We need the rim on which the deck of a watertight aluminium box closes. The box's walls are 5 mm thick and measure 270 × 550 outside; the rim stands on them and becomes part of the box.

From the box's centre, the deck has 36 holes of 5.5 mm on a rectangle of 292 × 572, in 6 equal steps across and 12 along. Its M5 screws reach 8 mm below its underside. The seal is an endless 3.53 mm rubber cord, laid over the walls' outer line with 18 mm corners.

Outside pressure is 0.1 MPa; inside pressure can reach 0.02 MPa before a valve opens. The whole robot also hangs from the deck, 1,010 N at worst. Track frames stand 160 either side of centre. The water is brackish. Two are needed a year.

Sealing needs a flat, stiff face, and welding will pull any plate out of flat. So the ring is laser-cut from 10 mm 6061, welded on, and only then milled to 8 mm, grooved and tapped.

The groove is 4.8 wide and 2.7 deep. It squeezes the cord by 0.83 mm, or 24 percent, and the cord fills 76 percent of it. It follows the wall's outer line, where the rim is well supported.

The 36 threads stand outside the seal and outside the wall, so they can go right through and use the screws' full 8 mm. Inside pressure and hoist together pull (0.02 × 270 × 550 + 1,010) / 36 = 111 N on each, which is little for M5; their spacing serves the seal.

The outline is 308 × 588, which leaves 6 mm to each track frame. The opening is 256 × 536.

The model, in build123d:

```python
"""Hull flange."""

import math
from build123d import *

HULL_L = 550
HULL_W = 270
FLANGE_T, FLANGE_OUT, FLANGE_IN, CORNER = 8, 19, 7, 10
GROOVE_W = 4.8
GROOVE_D = 2.7
GROOVE_R = 18
SCREW_OUT, SCREW_PITCH = 11, 50  # the lids' screws stand outside the seal


def holes(spots, d):
    """Round holes in the sketch being drawn."""
    with Locations(*spots):
        Circle(d / 2, mode=Mode.SUBTRACT)


def face_up(z):
    return Plane.XY.offset(z)


def lid_screws(width, length):
    """Screws round a compartment of that size, evenly spaced."""
    x, y = width / 2 + SCREW_OUT, length / 2 + SCREW_OUT
    nx, ny = math.ceil(2 * x / SCREW_PITCH), math.ceil(2 * y / SCREW_PITCH)
    return [(-x + 2 * x * i / nx, -y + 2 * y * j / ny) for i in range(nx + 1) for j in range(ny + 1) if i in (0, nx) or j in (0, ny)]


width = HULL_W
length = HULL_L

with BuildPart() as frame:
    with BuildSketch():
        RectangleRounded(width + 2 * FLANGE_OUT, length + 2 * FLANGE_OUT, CORNER)
        RectangleRounded(width - 2 * FLANGE_IN, length - 2 * FLANGE_IN, GROOVE_R - FLANGE_IN, mode=Mode.SUBTRACT)
        holes(lid_screws(width, length), 5)
    extrude(amount=FLANGE_T)
    with BuildSketch(face_up(FLANGE_T)):
        RectangleRounded(width + GROOVE_W, length + GROOVE_W, GROOVE_R + GROOVE_W / 2)
        RectangleRounded(width - GROOVE_W, length - GROOVE_W, GROOVE_R - GROOVE_W / 2, mode=Mode.SUBTRACT)
    extrude(amount=-GROOVE_D, mode=Mode.SUBTRACT)

result = frame.part
```
